The last shaft of a prosthetic elbow's gear train drives the forearm and also carries its load when the elbow is locked. Distances are along the shaft from the middle of the forearm's gear.
- Forearm gear: module 1, 33 teeth, profile shift -0.3, 12.4 mm wide, centre distance 23.5 mm.
- Driving wheel: 7 mm wide, from 10.6 to 17.6 mm, with a hexagonal bore of 8.5 mm across flats. It must not work loose.
- Two bronze bushes, 8 mm bore and 7 mm deep, with their inner faces at -18 and +18 mm.
- Locked load: 61 N m at the forearm, so 3.7 kN on the teeth and 26 N m in the shaft.
- Turns slowly, greased, reversing often.
- Wheel and bushes go on from the ends.
- 150 a year.

The locked load decides everything. With 14 teeth shifted by +0.3, which keeps their roots thick, 3.7 kN on an 11.8 mm face comes to roughly 850 MPa at the root if one tooth carries it all. Quenched and tempered steel would be at its limit, so I use 16MnCr5, case-hardened, with the pinion cut into the shaft itself.

It is turned, hobbed, milled for the hexagon with a little left on its flats, hardened, and then ground on the flats and the journals. Hardening can move the hexagon by as much as the wheel's whole press fit, so milling alone won't do. The journals are 7.96 mm, for 0.04 mm of play. Beside the pinion the shaft is 10 mm, where half the tooth load 15 mm from the bush's middle gives about 300 MPa of bending.

An 11 mm collar locates the wheel. The hexagon is 8.52 mm across flats, so the wheel is pressed on by 0.02 mm and can't rattle as the load reverses. The 26 N m put about 220 MPa of shear on it. Shoulders at 17.85 mm leave 0.15 mm of float at each bush.

The model, in CadQuery:

```python
"""Output shaft."""

import math
import cadquery as cq

PRESS, RUN = 0.02, 0.04                # interference of a press fit, play of a running fit
LEAD_IN = 0.3
BACKLASH = 0.04                        # off each gear's teeth


def polar(r, degrees):
    return r * math.cos(math.radians(degrees)), r * math.sin(math.radians(degrees))


OUTPUT_PINION = (1, 14, 0.3)
SECTOR_HALF = 6.2
WHEEL_Z = (10.6, 17.6)
OUTPUT_HEX = 8.5
PLATE_IN = 18
PLATE_OUT = 24
SHOULDER = PLATE_IN - 0.15


def stepped(start, *steps, edge=LEAD_IN):
    """The profile of a shaft: steps of (diameter, up to z), with both ends chamfered."""
    corners, z = [], start
    for d, end in steps:
        corners += [(d / 2, z), (d / 2, end)]
        z = end
    first, last = corners[0][0], corners[-1][0]
    return [(first - edge, start), (first, start + edge), *corners[1:-1],
            (last, z - edge), (last - edge, z), (0, z), (0, start)]


def tip_d(gear):
    module, count, shift = gear
    return module * (count + 2 + 2 * shift)


def cut_teeth(body, gear, low, high):
    """Cuts the gaps of 20 degree involute teeth, with a tooth on +x."""
    module, count, shift = gear
    angle, pitch_r = math.radians(20), module * count / 2
    base, root, tip = pitch_r * math.cos(angle), pitch_r + module * (shift - 1.25), tip_d(gear) / 2 + 0.05 * module
    thick = module * (math.pi / 2 + 2 * shift * math.tan(angle)) - BACKLASH

    def flank(r, side):
        roll = math.acos(min(base / r, 1))
        half_tooth = thick / (2 * pitch_r) + math.tan(angle) - angle - math.tan(roll) + roll
        return polar(r, 180 / count + side * (180 / count - math.degrees(half_tooth)))

    # the base circle lies outside the root, so each flank ends in a radial line
    middle = base + (tip - base) * 0.45
    gap = (
        cq.Workplane("XY", origin=(0, 0, low))
        .moveTo(*flank(root, -1))
        .lineTo(*flank(base, -1))
        .threePointArc(flank(middle, -1), flank(tip, -1))
        .threePointArc(polar(tip, 180 / count), flank(tip, 1))
        .threePointArc(flank(middle, 1), flank(base, 1))
        .lineTo(*flank(root, 1))
        .close()
        .extrude(high - low)
    )
    for k in range(count):
        body = body.cut(gap.rotate((0, 0, 0), (0, 0, 1), 360 * k / count))
    return body


def output_shaft_blank():
    half, end = SECTOR_HALF - 0.3, PLATE_OUT + 0.3
    profile = stepped(-end, (8 - RUN, -SHOULDER), (10, -half), (tip_d(OUTPUT_PINION), half),
                      (11, WHEEL_Z[0]), (9.6, SHOULDER), (8 - RUN, end))
    return cq.Workplane("XZ").polyline(profile).close().revolve(360, (0, 0), (0, 1))


def mill_hexagon(body, flats, low, high):
    """Six flats on a shaft."""
    waste = (
        cq.Workplane("XY", origin=(0, 0, low))
        .rect(24, 24)
        .polygon(6, 2 * flats / math.sqrt(3))
        .extrude(high - low)
    )
    return body.cut(waste)


shaft = output_shaft_blank()
shaft = cut_teeth(shaft, OUTPUT_PINION, -SECTOR_HALF, SECTOR_HALF)
shaft = mill_hexagon(shaft, OUTPUT_HEX + PRESS, WHEEL_Z[0], PLATE_IN)

result = shaft
```
